Four of these hold a round furnace vessel on its deck and set it on centre. They stand at 90 degree spacing on machined pads. Datum: the vessel's axis, z = 0 on the pads.

- Vessel: a base plate and a flange, stacked. Their rims are 630 mm across and the stack's top is at z = 46. Above it rises a painted jacket 610 mm across, which must not be touched. Between plate and flange lies a rubber sealing ring, 6 mm thick and 592 mm across its middle, in a groove 4.5 mm deep. Until it is squeezed, the flange stands up to 1.5 mm higher.
- Pads: steel, 20 mm thick, 70 mm wide, out to radius 366, each with an M12 thread at radius 334.
- Screws: M12 x 35 socket screws, used elsewhere on the machine.
- Side load: an 80 kg cover that comes down aside on a 30 degree cone pushes with 0.8 kN / tan 30° = 1.4 kN. One piece may take it alone.
- Lift: this push acts 771 mm up. Leaving out the weight that holds the vessel down, it raises the rim with 1.4 x 771 / 630 = 1.7 kN at most.
- Bright, rustproof, wiped with alcohol; 80 a year.

Each claw has to push inward on the rim and reach over it. I mill it from 304L, which needs no paint that the rim would rub off.

It is a block 40 mm wide and 56 mm high, with its inner face at the rim's radius of 315 mm. The screw hole is 13.5 mm, so the claw can be pushed up to the rim before it is tightened. The claws follow the rim and don't find the centre: the hole's slack would let them hold the vessel 0.75 mm off it. So first turn a screw into each pad, and shift the vessel until its rim is 10 mm from all four heads. Then set the claws in place of the screws, drawn back from the rim as far as their holes allow. Tighten them crosswise, a quarter turn at a time, until they have pulled the flange down on the base plate and stand flat on their pads. Last, loosen one claw at a time, push it up to the rim and tighten it again.

A nose at z = 46 reaches 8 mm over the flange and ends 2 mm short of the jacket. It is 10 mm thick. The squeezed sealing ring pushes back with some 10 N per mm, which is π x 592 x 10 = 18.6 kN, or 4.7 kN a claw. If this and the 1.7 kN pull at the nose's very tip, the root sees 6,400 x 8 / 667 mm³ = 77 MPa. 304L bears at least 170 MPa before it yields. While one claw is loose, its two neighbours may hold the flange alone, with 9.3 kN each: 9,300 x 8 / 667 mm³ = 112 MPa. The claw then tips on its outer edge, 20 mm behind the screw, and pulls on the screw with 9.3 x 47 / 20 = 22 kN. An M12 bears over 35 kN.

The screw's head sits in a 20 mm counterbore, 19 mm above the pad. The M12 x 35 then has 16 mm of thread in the pad. From the claw's top the same grip would take a screw 72 mm long.

The part in build123d (millimetres):

```python
"""Vessel claw. It bears on the flange's rim, and the four hold the vessel where it was centred.

The origin is on the pad, on the screw's axis, 334 mm from the vessel's axis; +x points away from the vessel.
"""

from build123d import *

CLAW_R = 334
CLAW_SEAT = 19
FLANGE_D, FLANGE_T, JACKET_D = 630, 22, 610
BASE_T = 24
CLEAR = {3: 3.4, 4: 4.5, 5: 5.5, 6: 6.6, 8: 9, 10: 11, 12: 13.5, 16: 17.5}
CUT = Mode.SUBTRACT
PLANES = {"X": Plane.YZ, "Y": Plane.XZ, "Z": Plane.XY}
CENTRE = ((0, 0),)


def pad(sketch, a, b, axis="Z", mode=Mode.ADD):
    """Extrudes a sketch from a to b along the axis."""
    low, high = sorted((a, b))
    plane = PLANES[axis].offset(-high if axis == "Y" else low)
    extrude(plane * sketch, high - low, dir=plane.z_dir, mode=mode)


def outline(points):
    """A closed outline; a third number rounds that corner."""
    with BuildSketch(mode=Mode.PRIVATE) as s:
        with BuildLine():
            Polyline(*[p[:2] for p in points], close=True)
        make_face()
        for p in points:
            if len(p) > 2:
                fillet(s.vertices().sort_by_distance((p[0], p[1], 0))[0], p[2])
    return s.sketch


def prism(points, a, b, axis="Z", mode=Mode.ADD):
    pad(outline(points), a, b, axis, mode)


def rod(d, a, b, at=CENTRE, axis="Z", mode=Mode.ADD):
    with BuildSketch(mode=Mode.PRIVATE) as s:
        with Locations(*at):
            Circle(d / 2)
    pad(s.sketch, a, b, axis, mode)


def drill(d, a, b, at=CENTRE, axis="Z"):
    rod(d, a, b, at, axis, CUT)


ledge, nose, rim = BASE_T + FLANGE_T, JACKET_D / 2 + 2 - CLAW_R, FLANGE_D / 2 - CLAW_R
with BuildPart() as p:
    prism([(rim, 0), (20, 0), (20, ledge + 10), (nose, ledge + 10), (nose, ledge), (rim, ledge)], -20, 20, "Y")
    drill(CLEAR[12], 0, ledge + 10)
    drill(20, CLAW_SEAT, ledge + 10)

result = p.part
```
